Two guide rollers, 107.6 mm across and 456 mm apart, carry the left side of a stacker's moving mast along its leg, and this part is what they run in. Measured from the chassis cross member that it is welded to, the rear roller's centre starts at 60 mm and the front one's ends at 1,076 mm, where the roller meets a 15 mm buffer on an end stop held by two M8 screws, one 62 mm above the roller line and one as far below it, both 420 mm from the truck's centre plane. The rollers' side rims stand 436.7 mm from the truck's centre plane and need 0.3 mm of play, while the load wheel turns outside, from 458 mm outward, on an axle with a 24.9 mm spigot, 1,105 mm from the cross member and 25 mm below the roller line. Each front roller presses down with 23 kN and each rear one up with 12 kN; we build 200 trucks a year.

The rollers push both up and down, so the track needs two flanges and a web for the side rims. Rolled mast channel in S355 is made for this: 140 mm high, 52 mm wide, 16 mm thick, with 108 mm between the flanges. That leaves the rollers 0.4 mm.

A roller's 23 kN acts about 16 mm from the web. A long flange that is loaded at one spot carries this over only some 45 mm of its root, and bends there with about 190 MPa, a little over half of S355's yield of 355 MPa.

I saw it to 1,145 mm, which is the front roller's last position plus its radius and the buffer. A 25 mm hole through the web centres the wheel's axle for welding. The end stop's two M8 threads go 16 mm deep into the flange ends, each in the middle of its flange's thickness and 33 mm from the web's outer face, so the stop comes off and the mast can roll out.

The model, in CadQuery:

```python
"""Left track: z runs along the leg from the cross member, y up from the roller line, and x outward from the web's outer face, 453 mm from the truck's centre plane."""

import cadquery as cq

SIDES = (-1, 1)
PITCH = {3: 0.5, 4: 0.7, 5: 0.8, 6: 1, 8: 1.25, 10: 1.5, 12: 1.75, 14: 1.5, 16: 2, 20: 2.5, 22: 1.5}  # M14 and M22 are fine threads
AXLE_Y = 1730
PLATE = 25
BULKHEAD_Y = 600
BAY_Y = BULKHEAD_Y + PLATE
CHANNEL_H, CHANNEL_W, CHANNEL_T = 140, 52, 16
STUB_PILOT = 25
LEG_X = 453
LEG_Z = 130
LEG_END = 1770
LOAD_WHEEL_D = 210
STOP_X = 420
STOP_SCREWS = [(0, s * (CHANNEL_H - CHANNEL_T) / 2) for s in SIDES]


def tap(body, size, places, depth):
    """Blind threads, with their drilled cores below."""
    core = size - PITCH[size]
    core_depth = depth + 3 * PITCH[size]
    for at in places:
        cutter = (
            cq.Workplane("XZ", origin=at)
            .polyline([
                (0, 0),
                (size / 2, 0),
                (size / 2, -depth),
                (core / 2, -depth),
                (core / 2, -core_depth),
                (0, -core_depth - 0.3 * core),
            ])
            .close()
            .revolve(360, (0, 0, 0), (0, 1, 0))
        )
        body = body.cut(cutter)
    return body


def channel(length):
    """Rolled mast channel along z, its back on x = 0 and its flanges toward -x."""
    half, inner = CHANNEL_H / 2, CHANNEL_H / 2 - CHANNEL_T
    return (
        cq.Workplane("XY")
        .polyline([
            (0, -half),
            (0, half),
            (-CHANNEL_W, half),
            (-CHANNEL_W, inner),
            (-CHANNEL_T, inner),
            (-CHANNEL_T, -inner),
            (-CHANNEL_W, -inner),
            (-CHANNEL_W, -half),
        ])
        .close()
        .extrude(length)
    )


side = -1

track = channel(LEG_END - BAY_Y)
stub_hole = (
    cq.Workplane("YZ")
    .center(side * (LEG_Z - LOAD_WHEEL_D / 2), AXLE_Y - BAY_Y)
    .circle(STUB_PILOT / 2)
    .extrude(-CHANNEL_T)
)
track = track.cut(stub_hole)
track = tap(track, 8, [(STOP_X - LEG_X, y, LEG_END - BAY_Y) for _, y in STOP_SCREWS], 16)

result = track
```
